A round end wall closes the front of an electronics tray inside a dry tube of 102 mm bore. 300 a year. Datum: tube axis, x to port, y up.

The tray is an upright plate, 4 mm thick. Its end edge, up to y ±40.5, butts against the wall. A tongue of it, 22 mm high, passes through. Four rods take M3 screws at (±31.5, ±31.5).

Two M4 screws with 9 mm washers pull heat shoes toward the wall with 400 N each. They stand at y ±46 and move between 45.2 and 46.5 as the shoes wedge out.

Leads for camera, servo and earth pass on both sides of the tray. A leak probe, 14 × 12 mm, is held low down by an M2 screw at (−12, −38).

The screws pull all the time, so plastic would creep and let the shoes go slack. I use 4 mm 5052 aluminium, laser-cut flat. The small holes are drilled afterwards, and tumbling breaks the edges that the leads touch.

The disc is 101.4 mm across, 0.3 mm clear of the bore all round. Each wedge screw has a 4.5 mm slot, open at the rim, in which it can rise and fall.

The tray's end backs the wall up to y 40.5, so each screw's lever is at most 6 mm. Over a strip 20 mm wide, 400 × 6 / 53 mm³ = about 45 MPa, well under this alloy's yield.

A slot of 26.6 × 4.3 mm passes the tongue. On each side of it, a window of 28 × 40 mm with 6 mm corners takes the leads and still leaves metal round the rod holes. The probe's screw has its own M2 thread.

The model, in build123d:

```python
"""Bulkhead. Of metal, as it carries the wedge screws' pull into the end of the tray."""

from build123d import *

CLEAR = {2: 2.4, 2.5: 2.9, 3: 3.4, 4: 4.5, 5: 5.5}  # clearance holes
ROD_AT = 31.5
BULKHEAD_T = 4
TRAY_RING_D = 101.4
TONGUE_HALF = 11
TRAY_SLOT = 4.3
SHOE_SCREW_Z = 46
BULKHEAD_WINDOW = (24, 28, 40)  # middle, width, height
LEAK_AT = (-12, -40.5)
LEAK_HOLE = 2.5
LEAK_SCREW = (LEAK_AT[0], LEAK_AT[1] + LEAK_HOLE)
QUARTERS = [(-1, -1), (1, -1), (-1, 1), (1, 1)]


def grid(size, x=0, y=0):
    return [(x + sx * size[0] / 2, y + sy * size[1] / 2) for sx, sy in QUARTERS]


ROD_HOLES = grid((2 * ROD_AT, 2 * ROD_AT))

with BuildPart() as bulkhead:
    with BuildSketch():
        Circle(TRAY_RING_D / 2)
        SlotOverall(2 * TONGUE_HALF + TRAY_SLOT + 0.3, TRAY_SLOT, rotation=90, mode=Mode.SUBTRACT)
        with Locations((BULKHEAD_WINDOW[0], 0), (-BULKHEAD_WINDOW[0], 0)):
            RectangleRounded(*BULKHEAD_WINDOW[1:], 6, mode=Mode.SUBTRACT)
        with PolarLocations(TRAY_RING_D / 2, 2, 90):  # the wedge screws rise and fall with their shoes
            SlotCenterToCenter(TRAY_RING_D - 2 * (SHOE_SCREW_Z - 1), CLEAR[4], mode=Mode.SUBTRACT)
        with Locations(*ROD_HOLES):
            Circle(CLEAR[3] / 2, mode=Mode.SUBTRACT)
    extrude(amount=BULKHEAD_T)
    with Locations(LEAK_SCREW):
        Hole(2 / 2)  # M2

result = bulkhead.part
```
